This piece holds a cable plug in its port against 90 N and lets go when two cams press it down by 1.0 mm; 100,000 are needed a year, for 0 to 70 °C. From the plug's stop shoulder (x) and back (z), its tooth stands 0.65 above the face at z 8.55, 2.65 wide and 2.6 long, with its rear face at x 2.5. It moves in a cover window (x −1.35 to 5.65, 4.0 wide at z 6.3, narrowing upward at 1°) and a well in the base (x 0.5 to 4.1, 11.6 wide, floor z 0.9) on two 2 mm springs at x 2.3, y ±3.95, whose tops rest at z 4.7. The cams (y ±3.5 to ±3.9) fall forward at 20° from x 1.1, z 6.3 and travel back 3 mm; the cover's underside is z 6.3 outside y ±4.0 and z 7.7 inside, over x 0.45 to 4.15; its head, behind x 0, rises to z 9.9 round the window, and wires 4.0 wide pass at z 3.3 to 4.3.

The load must not open the latch, so the tooth's rear face is square to the pull. Its root covers 4.6 mm², and 90 N shears it at 20 MPa. That is light work for die-cast zinc, which also forms tooth, ramps and pockets in one shot; it is nickel plated.

A block 6.9 x 3.8 fills the window with about 0.06 of play at each end. Legs 11.3 wide reach down into the well and guide it a second time. Their outer ends stop against the cover; inside them, 20° ramps face the cams.

The tooth's nose slopes over 1.4 mm, so the port's tongue rides over it on the way in. A channel, 4.5 wide at the feet, runs through the block for the wires. Its top is at z 5.8, which leaves almost 0.5 over them when the latch is down. Blind pockets, slightly over 2 mm wide, hold the spring ends.

The part in CadQuery (millimetres):

```python
"""Latch."""

from math import radians, tan
import cadquery as cq

HEIGHT = 8.55
TOOTH_X, TOOTH_L, TOOTH_W, TOOTH_H = 2.5, 2.6, 2.65, 0.65
SPLIT = HEIGHT - 2.25  # the base and the cover part here
HEAD_TOP = 9.9
DRAFT = 1
PLAY = 0.1
RUN = 0.15
SHUT = 3.5
FLOOR = 0.9
DECK = 4.7
ROOF = 7.7
LATCH_REAR, LATCH_FRONT, LATCH_W, LATCH_R = -1.3, 5.6, 3.8, 0.6
LEG_X, LEG_L, LEG_W, LEG_FOOT, CHANNEL_W, CHANNEL_TOP = 2.3, 3.4, 11.3, 2.3, 4.5, 5.8
LEG_REAR, LEG_FRONT = LEG_X - LEG_L / 2, LEG_X + LEG_L / 2
SPRING_Y = 3.95
SPRING_D = 2
SPRING_L = 3.8
SPRINGS = [(LEG_X, SPRING_Y), (LEG_X, -SPRING_Y)]
CAM_ANGLE = 20
RAMP_X = 0.9
CAM_SLOPE = tan(radians(CAM_ANGLE))
ARM_Y = 3.9
SLIDE_W = 2 * (ARM_Y + PLAY)
GROOVE_W = 0.8


def pad(x0, x1, width, z0, z1, taper=0, r=0):
    """A block that is drawn at z0 and tapers toward z1; r rounds its corners."""
    outline = cq.Sketch().rect(x1 - x0, width)
    if r:
        outline = outline.vertices().fillet(r).reset()
    start = cq.Workplane("XY", origin=((x0 + x1) / 2, 0, z0))
    return start.placeSketch(outline).extrude(z1 - z0, taper=taper)


def across(points, width):
    """A side profile (x, z), width wide about the middle."""
    return cq.Workplane("XZ").polyline(points).close().extrude(width / 2, both=True)


# Spring pockets and the way for the wires
channel = pad(LATCH_REAR - 1, LATCH_FRONT + 1, CHANNEL_W, LEG_FOOT, CHANNEL_TOP, SHUT)
pocket = cq.Solid.makeCone(SPRING_D / 2 + 0.12, SPRING_D / 2 + 0.04, FLOOR + SPRING_L - LEG_FOOT)
pockets = (
    cq.Workplane("XY", origin=(0, 0, LEG_FOOT))
    .pushPoints(SPRINGS)
    .eachpoint(lambda loc: pocket.moved(loc), True)
)

# latch tooth, SFF-8432
tip = TOOTH_X + TOOTH_L
tooth = (
    cq.Workplane("XY", origin=(0, 0, HEIGHT))
    .polyline([(TOOTH_X, -TOOTH_W / 2), (TOOTH_X + 0.4, -TOOTH_W / 2), (tip, -0.3), (tip, 0.3),
               (TOOTH_X + 0.4, TOOTH_W / 2), (TOOTH_X, TOOTH_W / 2)])
    .close()
    .extrude(TOOTH_H)
    .cut(across([(tip, HEIGHT), (tip, HEIGHT + TOOTH_H), (tip - 1.4, HEIGHT + TOOTH_H)], LATCH_W))
)

latch = (
    pad(LEG_REAR, LEG_FRONT, LEG_W, LEG_FOOT, SPLIT, DRAFT, 0.4)  # the legs stop against the cover
    .cut(across([(RAMP_X, SPLIT), (LEG_FRONT, SPLIT), (LEG_FRONT, SPLIT - (LEG_FRONT - RAMP_X) * CAM_SLOPE)],
                SLIDE_W + 4 * PLAY))
    .union(pad(LEG_REAR + PLAY, LEG_FRONT - PLAY, SLIDE_W - 2 * GROOVE_W, DECK, ROOF - 0.4, DRAFT))
    .union(pad(LATCH_REAR, LATCH_FRONT, LATCH_W, CHANNEL_TOP, HEIGHT, DRAFT, LATCH_R)
           .faces(">Z").edges().fillet(RUN))
    .union(pad(LATCH_REAR + PLAY, -PLAY, LATCH_W - 0.5, ROOF, HEAD_TOP - PLAY, 3, 0.3))  # heel, where the window cuts into the cover's head
    .cut(channel)
    .cut(pockets)
    .union(tooth)
)

result = latch
```
